A bridge beam carries one travelling head on its front and one on its back, 200 beams a year. Origin at its centre, x along it. Uprights close both ends at x = ±360, each with four M8 screws at y = ±44, z = ±45 and two 6 mm pins on a diagonal, at y = ±54, z = ±54. Each face carries two 15 mm wide rails, 690 mm long, at z = ±38, with M4 screws every 60 mm. A belt runs between them, from a 6 mm axle at x = -340 to a motor at x = 326; the rear face is the same, turned half a turn. The motor is 57 mm square and reaches 102 mm in from the face. Its plate lies 4 mm deep in the face on four M4 screws, and slides 7 mm inward to let the belt on and 3 mm outward to tension it. Each face also has a home switch on two M3 screws, at x = -290, z = -16 on the front, with an 11 mm hole beside it for its lead. Leads enter at the ends and leave through the top. Top and bottom each carry a sheet cover on eight M3 screws. Two drag chains and two cable hoods stand on the upper cover, each on two M3 screws into the beam. Each head weighs 13 kg, and the bend under both at mid-span should stay below 0.01 mm.

The motors have to lie inside, so the beam is a hollow box. A 6063 extrusion gives the box, the thick places for the rails and the cores for the end screws in one section.

It is 120 mm square. The side walls are 8 mm thick, which leaves 10 mm behind a motor's end. Top and bottom are 5 mm. The corners are 24 mm thick behind the rails, so the M4 screws find full thread. With I = 8.3 x 10⁶ mm⁴, 255 N at mid-span bends it 0.003 mm.

The motor's window is 59 mm high and fits between the rails, whose seats stay whole. A 2 mm shoulder over each upper rail sets its line.

An extruded face isn't true enough for rails, so seats and shoulders are extruded with stock and skimmed. That happens while the four sides are routed and the ends faced. Cores of 6.8 mm run through the corners and are tapped M8 at both ends.

CAD program (build123d, mm):

```python
"""Beam."""

import math
from functools import cache
from build123d import *

def grid(us, vs):
    return [(u, v) for u in us for v in vs]


def row(first, pitch, count):
    return [first + pitch * k for k in range(count)]


def both(half, middle=0):
    return (middle - half, middle + half)


PITCH = {3: 0.5, 4: 0.7, 5: 0.8, 6: 1, 8: 1.25, 10: 1.5}
LEAD_IN = 0.4
CABLE_HOLE = 11
MOTOR_W = 57
MOTOR_HOLES = 47.14
SLACK = 7
MOTOR_PLATE, MOTOR_PLATE_Z, MOTOR_PLATE_SCREWS = (-69, 30.5), (-4, 1), grid((-60, -42), both(MOTOR_HOLES / 2))
SWITCH_SCREWS = grid(both(8), [0])
RAIL_W = 15
HGR = {"rail": 15, "pitch": 60, "screw": 4, "seat": 9.7, "high": 28, "under": 4.3, "wide": 34, "long": 61.4, "holes": grid(both(13), both(13)), "thread": 5}
BEAM_X = 360
BEAM_HALF = 60
BEAM_WALL = 8
BEAM_ROOF = 5
BEAM_PORTS, BEAM_DOWELS, RAIL_SHOULDER = grid(both(44), both(45)), [(54, 54), (-54, -54)], 2
BRIDGE_COVER_SCREWS = grid(row(-330, 220, 4), both(56))
X_RAILS = both(38)
X_RAIL_SCREWS = row(-290, HGR["pitch"], 11)
X_MOTOR, X_IDLER, X_HOME = 326, -340, (-290, -16)
X_CHAIN_Y, X_CHAIN = -25, {"high": 23, "wide": 40, "pitch": 30, "radius": 56, "bend": 67, "fixed": -240, "moving": -252}
X_CHAIN_BOX, BEAM_WAY = (100, 44, 26.5), ((-330, -262), (-34, -10))
CHAIN_SCREW = 6
WAY = {"+X": Vector(1, 0, 0), "-X": Vector(-1, 0, 0), "+Y": Vector(0, 1, 0), "-Y": Vector(0, -1, 0), "+Z": Vector(0, 0, 1), "-Z": Vector(0, 0, -1)}
CUT, HANGING, HERE, MIDDLE = Mode.SUBTRACT, (Align.CENTER, Align.CENTER, Align.MAX), [Location()], [(0, 0)]
TURNED = Rot(0, 0, 180)


def plane(axis, level):
    """The sketch plane across an axis; its coordinates are the other two, in the order x, y, z."""
    return {"X": Plane.YZ.offset(level), "Y": Plane.XZ.offset(-level), "Z": Plane.XY.offset(level)}[axis]


def seats(side, level, spots):
    """Places on a face that looks toward side, with z pointing out of it: for holes, and for the screws in them."""
    return [Location(Plane(plane(side[1], level).from_local_coords(spot), z_dir=WAY[side])) for spot in spots]


def within(frames, places):
    return [frame * place for frame in frames for place in places]


def sunk(places, depth):
    return within(places, [Pos(0, 0, -depth)])


def shifted(spots, centre):
    return [(u + centre[0], v + centre[1]) for u, v in spots]


def prism(sketch, axis, span, mode):
    extrude(plane(axis, min(span)) * sketch, amount=abs(span[1] - span[0]), dir=WAY["+" + axis], mode=mode)


def pad(x, y, z, r=0, axis="Z", mode=Mode.ADD):
    """A rectangle, rounded by r, extruded along the axis."""
    u, v, span = {"X": (y, z, x), "Y": (x, z, y), "Z": (x, y, z)}[axis]
    with BuildSketch() as sketch, Locations((sum(u) / 2, sum(v) / 2)):
        size = abs(u[1] - u[0]), abs(v[1] - v[0])
        RectangleRounded(*size, r) if r else Rectangle(*size)
    prism(sketch.sketch, axis, span, mode)


def pocket(x, y, z, r=0, axis="Z"):
    pad(x, y, z, r, axis, CUT)


def rounds(axis, span, d, spots=MIDDLE, mode=Mode.ADD):
    with BuildSketch() as sketch, Locations(*spots):
        Circle(d / 2)
    prism(sketch.sketch, axis, span, mode)


def profile(axis, span, corners, mode=Mode.ADD):
    """A polygon of (u, v) or (u, v, radius), extruded along the axis."""
    with BuildSketch() as sketch:
        Polygon(*[corner[:2] for corner in corners], align=None)
        for u, v, r in (corner for corner in corners if len(corner) == 3):
            fillet(sketch.vertices().sort_by_distance((u, v, 0))[0], r)
    prism(sketch.sketch, axis, span, mode)


def mirrored(half):
    """A whole outline from its right half."""
    return half + [(-corner[0], *corner[1:]) for corner in reversed(half)]


def turned(outline, places=HERE, mode=Mode.ADD):
    """An outline of (radius, z), revolved about z."""
    with BuildSketch(Plane.XZ) as sketch:
        Polygon(*outline, align=None)
    solid = revolve(sketch.sketch, Axis.Z, mode=Mode.PRIVATE)
    with Locations(*places):
        add(solid, mode=mode)


def drill(places, d, depth):
    with Locations(*places):
        Cylinder(d / 2, depth, align=HANGING, mode=CUT)


def tap(places, d, depth, blind=False):
    drill(places, d, depth)
    if blind:
        drill(places, d - PITCH[d], depth + 3 * PITCH[d])


def ream(places, d, depth):
    turned([(0, 0), (d / 2 + LEAD_IN, 0), (d / 2, -LEAD_IN), (d / 2, -depth), (0, -depth)], places, CUT)


def motor_seat(frames, wall, beyond):
    """The recess in which a belt motor's plate slides, and the window through which the motor drops in."""
    for start, end, depth in ((MOTOR_PLATE[0], 0, -MOTOR_PLATE_Z[0]), (-MOTOR_W / 2, beyond, wall)):
        span = (start - SLACK - 1, end)
        with BuildSketch(*map(Plane, frames)) as sketch, Locations((sum(span) / 2, 0)):
            RectangleRounded(span[1] - span[0], MOTOR_W + 2, 5.5)
        extrude(sketch.sketch, amount=-depth, mode=CUT)
    tap(within(frames, seats("+Z", MOTOR_PLATE_Z[0], MOTOR_PLATE_SCREWS)), 4, wall + MOTOR_PLATE_Z[0])


def chain_screws(chain, end):
    return grid([chain[end] + math.copysign(12, chain["bend"] - chain[end])], both(CHAIN_SCREW))


def box_screws(box):
    return grid([-box[0] - 10], both(CHAIN_SCREW))


SIDES = [Location(), TURNED]
BEAM_FACE = Pos(0, -BEAM_HALF, 0) * Rot(90, 0, 0)
BEAM_FACES = within(SIDES, [BEAM_FACE])
X_BOX = Pos(X_CHAIN["fixed"] - 1, X_CHAIN_Y)


def beam_section(stock=0):
    """The extrusion, along x: thick faces for the rails, a shoulder over each upper one, and a screw port in each corner.
    It is extruded with stock on the rails' seats and on the shoulders."""
    pad(both(BEAM_X), both(BEAM_HALF), both(BEAM_HALF), 1, "X")
    shoulder = X_RAILS[1] + RAIL_W / 2
    pad(both(BEAM_X), both(BEAM_HALF + RAIL_SHOULDER), (shoulder - stock, shoulder + 3))
    for z in X_RAILS if stock else ():
        pad(both(BEAM_X), both(BEAM_HALF + stock), both(RAIL_W / 2 + 0.5, z))
    y, z = BEAM_HALF - BEAM_WALL, BEAM_HALF - BEAM_ROOF
    profile("X", both(BEAM_X), mirrored([(36, -z, 2), (36, -33, 6), (y, -33, 2), (y, 33, 2), (36, 33, 6), (36, z, 2)]), CUT)
    rounds("X", both(BEAM_X), 8 - 1.2, BEAM_PORTS, CUT)


TOP_SCREWS = within(SIDES, within([Pos(0, X_CHAIN_Y)], seats("+Z", 0, chain_screws(X_CHAIN, "fixed"))) + within([X_BOX], seats("+Z", 0, box_screws(X_CHAIN_BOX))))


def beam_ways(z):
    for side in (-1, 1):
        pocket(*[[side * v for v in span] for span in BEAM_WAY], z, 6)


@cache
def make_beam():
    with BuildPart() as beam:
        beam_section()
        for face, x in (("-X", -BEAM_X), ("+X", BEAM_X)):
            tap(seats(face, x, BEAM_PORTS), 8, 18)
        ream(within(SIDES, seats("+X", BEAM_X, BEAM_DOWELS)), 6, 12)
        motor_seat(within(BEAM_FACES, [Pos(X_MOTOR, 0)]), BEAM_WALL, BEAM_X + 9 - X_MOTOR)
        tap(within(BEAM_FACES, seats("+Z", 0, grid(X_RAIL_SCREWS, X_RAILS))), 4, 8, blind=True)
        tap(within(BEAM_FACES, seats("+Z", 0, shifted(SWITCH_SCREWS, X_HOME))), 3, BEAM_WALL)
        drill(within(BEAM_FACES, seats("+Z", 0, shifted([(30, 0)], X_HOME))), CABLE_HOLE, BEAM_WALL)
        ream(within(BEAM_FACES, seats("+Z", 0, [(X_IDLER, 0)])), 6, BEAM_WALL)
        tap(seats("+Z", BEAM_HALF, BRIDGE_COVER_SCREWS) + seats("-Z", -BEAM_HALF, BRIDGE_COVER_SCREWS), 3, 6, blind=True)
        tap(sunk(TOP_SCREWS, -BEAM_HALF), 3, BEAM_ROOF)
        beam_ways((BEAM_HALF - BEAM_ROOF, BEAM_HALF))
    return beam.part


result = make_beam()
```
